A thumb button is wanted for the back of a pair of pliers. Pushing it 1.5 mm forward lifts the lock; a spring pushes it back. It must never come off, even when the tool is dropped.

Heights run rearward from the plane where the levers lap. The lever's back face is at 6.75. The lock offers two legs on an 18.4 mm circle, 8.2 mm wide, ending at 11.15. Each has a notch in its outer face that slopes in from 9.55 and reaches 8.6 mm from the axis at 8.35. Between the legs sits a fixed flange, 16.6 mm across, with its back at 9.29. The spring is 6.5 mm in diameter, works between 5.8 and 11.45, and pushes with 9 to 12 N.

The tool must reach behind pipes, so nothing may go beyond 15 mm. The yearly number is 100,000.

The legs can meet the button at any angle if it is round, so I turn it as a cup from mild steel bar, S235, which is also soft enough to close at assembly.

The cup is 20 mm across and 4 mm high, with an 18.6 mm bore that slides over the legs. That leaves a 0.7 mm skirt. Its rim is closed inward by 0.7 mm into the notches, and holds the button on without a screw or clip.

At rest the rim stands at 8.35. Pressed, it comes to 6.85, still 0.1 mm off the lever. The floor then clears the flange by 0.36 mm.

The floor is 1.2 mm thick and rests on the legs' ends. A recess 6.8 mm across and 0.3 mm deep centres the spring. The thumb face lies at 12.35, well inside the limit, and has a 0.6 mm chamfer round its edge.

The model, in FreeCAD:

```python
"""Button. A cup that slides on over the legs of the lock, here called the tongue; its lip is drawn as closed.

z = 0 is the plane where the levers lap and +z points forward, so heights toward the rear are negative here.
"""

import FreeCAD as App
import Part
from FreeCAD import Vector

HALF_THICK = 6.75  # 13.5 over the joint
TONGUE_D = 18.4
PLAY = 0.2
STROKE = 1.5
BUTTON_D, BUTTON_HIGH, BUTTON_FLOOR, BUTTON_CHAMFER = 20, 4, 1.2, 0.6
LIP_HIGH, LIP_IN = 1.2, 0.7  # the button's rim is closed into a notch in each leg
SPRING_BORE = 6.8
SPRING_RECESS = 0.3
SKIRT_BORE = TONGUE_D + PLAY
BUTTON_Z = -HALF_THICK - STROKE - PLAY / 2
LIP_Z, THUMB_Z = BUTTON_Z - LIP_HIGH, BUTTON_Z - BUTTON_HIGH
LEG_Z = THUMB_Z + BUTTON_FLOOR
SPRING_FOOT = LEG_Z - SPRING_RECESS
lip_in = LIP_IN
rim = BUTTON_Z

outer, inner, well = BUTTON_D / 2, SKIRT_BORE / 2, SPRING_BORE / 2
profile = [
    (0, THUMB_Z), (outer - BUTTON_CHAMFER, THUMB_Z), (outer, THUMB_Z + BUTTON_CHAMFER),
    (outer, LIP_Z), (outer - lip_in, rim), (inner - lip_in, rim), (inner, LIP_Z), (inner, LEG_Z),
    (well, LEG_Z), (well, SPRING_FOOT), (0, SPRING_FOOT),
]
points = [Vector(x, 0, z) for x, z in profile]
face = Part.Face(Part.makePolygon(points + points[:1]))
button = face.revolve(Vector(0, 0, 0), Vector(0, 0, 1), 360)

result = button
Part.show(result)
```
